This cap closes the front bearing hub of a DC servo motor and carries the shaft seal against machine oil and coolant; 1,000 are needed a year. The hub is cast aluminium, with a front face 100 mm across and a 70 H7 bore that runs 6 mm back from that face to the bearing; eight M5 screws with 8.5 mm heads, which also clamp the bearing from behind, stand on a 90 mm circle, and the 40 x 52 x 7 mm seal runs on a 40 mm sleeve that reaches from 12.5 mm ahead of the face to 2 mm behind it. The shaft turns at up to 1200 rpm but puts no load on the cap, which must stay behind the machine's mounting plane, 14 mm ahead of the hub face. Liquid sealant on the cap's seat and under the screw heads keeps oil and coolant out of the joint and the screw holes.

The seal must run true to the shaft, so the cap centres in the hub bore on a 69.96 mm pilot, 4 mm long. It stops 2 mm short of the bearing. Pilot and 52 mm seal bore are turned in one chucking, which keeps them concentric.

Aluminium 6061-T6 turns quickly and grows with the aluminium hub. The flange is 4 mm thick and 100 mm across, like the hub. Eight 5.5 mm holes take the screws.

A boss 63 mm across reaches 11 mm ahead of the hub face, 3 mm short of the mounting plane, and leaves 5.5 mm of wall round the seal. The seal goes in from behind against a 3 mm lip. The lip's 41 mm hole clears the sleeve by 0.5 mm all round, which shields the seal from direct splash.

The part in build123d (millimetres):

```python
"""Bearing cap. z runs back from its seat on the hub, towards the bearing; sizes named FACE or AT count back from the mounting plane."""

from build123d import *

EDGE = 0.5  # lead-in of pilots and bores
SLIP = 0.04  # play of a pilot
HUB_D = 100
HUB_FACE = 14
HUB_BORE = 70
CAP_SCREWS = 8
CAP_SCREW_R = 45
CAP_FACE = 10
CAP_BOSS_D = 63
CAP_BOSS_FACE = 3
CAP_HOLE = 41
CAP_PILOT_H = 4
SEAL = (40, 52, 7)
SEAL_AT = 6
CLEAR = {2.5: 2.7, 4: 4.5, 5: 5.5}


def outline(points, plane=Plane.XY):
    """A closed figure through points (u, v); a third number rounds that corner."""
    corners = [p[:2] for p in points]
    if sum(a[0] * b[1] - b[0] * a[1] for a, b in zip(corners, corners[1:] + corners[:1])) < 0:
        corners.reverse()
    with BuildSketch(plane) as figure:
        Polygon(*corners, align=None)
        for u, v, radius in (p for p in points if len(p) == 3):
            fillet(figure.vertices().sort_by_distance((u, v, 0))[0], radius)
    return figure.sketch


def section(points):
    """The half section of a round piece, through points (radius, z)."""
    return outline(points, Plane.XZ)


face, boss, seal = CAP_FACE - HUB_FACE, CAP_BOSS_FACE - HUB_FACE, SEAL_AT - HUB_FACE
pilot, bore = (HUB_BORE - SLIP) / 2, SEAL[1] / 2
with BuildPart() as cap:
    revolve(section([(CAP_HOLE / 2, boss), (CAP_BOSS_D / 2, boss, 1), (CAP_BOSS_D / 2 + 1, face, 3), (HUB_D / 2 - EDGE, face), (HUB_D / 2, face + EDGE), (HUB_D / 2, 0), (pilot, 0),
                     (pilot, CAP_PILOT_H - EDGE), (pilot - EDGE, CAP_PILOT_H), (bore + EDGE, CAP_PILOT_H), (bore, CAP_PILOT_H - 1.5), (bore, seal), (CAP_HOLE / 2, seal)]), Axis.Z)
    with PolarLocations(CAP_SCREW_R, CAP_SCREWS):
        Hole(CLEAR[5] / 2)

result = cap.part
```
